Two supports, 210 mm apart, carry a hose retractor on top of a robot's forearm housing and also hold its guide rod. For each, the datum is the housing's milled pad, at the forearm's mid-plane. The pad reaches 65 mm to either side and has M10 threads at -22 and +36 mm. The retractor's tray lies flat 50 mm above the pad, on the same two screws. The rod, 24.95 mm across and chromed, runs along the forearm at +105 mm, 28 mm above the pad. It must stay put in use, but slide out lengthwise for repair. Hose pull loads it crosswise with up to 900 N at the front support. That makes 800 a year.

Everything here lies within a straight 50 mm layer between pad and tray, so a sawn length of 50 mm square bar is already the right shape. 6061 aluminium keeps weight off the forearm, and only holes remain to be made.

The bar is 195 mm long, from -65 to +130 mm. It covers the pad's two screws and reaches out past the pad to the rod. Two 11 mm holes let long M10 screws clamp tray, bar and housing together.

The rod's hole is reamed to 25 mm, so the rod slides with 0.05 mm of play over the full 50 mm width. This leaves 9.5 mm of metal above it and 12.5 at the end. At 900 N the pressure is under 1 MPa. An M8 thread enters from the end face and meets the rod square on; a set screw there holds the rod, and frees it when loosened.

CAD program (FreeCAD, mm):

```python
"""Retractor foot. x = 0 is its middle, y = 0 the forearm's mid-plane; z counts up from the forearm's axis, so the pad lies at z = 125."""

import FreeCAD as App
import Part
from FreeCAD import Vector

PAD_Z = 125
TRAY_Z = 175
RAIL_BUSH = (25, 28, 50)
FOOT_Y, FOOT_W = (-65, 130), 50
ROD_RAIL = (105, 153)
ROD_RAIL_D = RAIL_BUSH[0]
CLEAR = {3: 3.4, 4: 4.5, 5: 5.5, 6: 6.6, 8: 9, 10: 11, 12: 13.5, 16: 17.5, 24: 26}
TRAY_BOLTS_Y = (-22, 36)

foot = Part.makeBox(FOOT_W, FOOT_Y[1] - FOOT_Y[0], TRAY_Z - PAD_Z, Vector(-FOOT_W / 2, FOOT_Y[0], PAD_Z))

holes = [Part.makeCylinder(CLEAR[10] / 2, TRAY_Z - PAD_Z, Vector(0, y, PAD_Z)) for y in TRAY_BOLTS_Y]
holes.append(Part.makeCylinder(ROD_RAIL_D / 2, FOOT_W, Vector(-FOOT_W / 2, *ROD_RAIL), Vector(1, 0, 0)))
holes.append(Part.makeCylinder(8 / 2, FOOT_Y[1] - ROD_RAIL[0], Vector(0, *ROD_RAIL), Vector(0, 1, 0)))

for hole in holes:
    foot = foot.cut(hole)

result = foot.removeSplitter()
Part.show(result)
```
